Inside a ball launcher, two guide blades, each 5 mm thick, hang between two cheeks on three long screws. Design what keeps them in place along those screws.

Measured from the middle, the cheeks' inner faces are at ±39.5 mm and the blades' inner faces at ±17.25. The screws have 6 mm shanks, and their M5 nuts clamp the whole stack with up to 5 kN. A ball rolling on the blades comes within 6.6 mm of a screw's axis, and must not touch anything there.

One length for every place would avoid mix-ups at the bench. That makes twelve in each machine, or 24,000 a year. Damp and clay dust get in.

From cheek to blade there are 39.5 - 22.25 = 17.25 mm. Between the blades there are 34.5, exactly twice that. So one sleeve 17.25 mm long fills every place, with two end to end in the middle: four on each screw.

I take 10 × 1.5 mm tube in 6061-T6. Its 7 mm bore slides easily over the 6 mm shank, but lets the sleeve sit 0.5 mm off centre. With its 5 mm radius it then reaches 5.5 mm from the screw's axis, which leaves 1.1 mm to the ball. The ring's area is 40 mm², so 5 kN makes 125 MPa, less than half the yield of about 275 MPa. The two middle sleeves may sit 1 mm out of line with each other. Then only 23 mm² of their ends touch, and carry 217 MPa, which is still under the yield.

Four sleeves add up their length errors, and these decide whether the cheeks stand parallel. A saw cut isn't good enough for that, so each piece is sawn 1 mm long and both ends are faced on the lathe. It is then tumbled and anodised against the damp, which adds only about 0.005 mm to an end. Paint would add some 0.05 mm, or 0.4 mm over the eight ends on a screw, and would creep under the nut's load.

CAD program (build123d, mm):

```python
"""Rail spacer."""

from build123d import *

CHEEK_X = 39.5
RAIL_T = 5
RAIL_SPACER = (CHEEK_X - RAIL_T) / 2
SPACER_D = 10
SPACER_WALL = 1.5


def turned(*profile):
    """A solid of revolution about z from corners (radius, z); a third size rounds that corner."""
    with BuildPart() as part:
        with BuildSketch(Plane.XZ) as section:
            Polygon(*[corner[:2] for corner in profile], align=None)
            for r, z, rounding in (corner for corner in profile if len(corner) > 2):
                fillet(section.vertices().sort_by_distance((r, z, 0))[0], rounding)
        revolve(axis=Axis.Z)
    return part.part


bore = SPACER_D - 2 * SPACER_WALL
outside = SPACER_D
length = RAIL_SPACER

result = turned((bore / 2, 0), (outside / 2, 0), (outside / 2, length), (bore / 2, length))
```
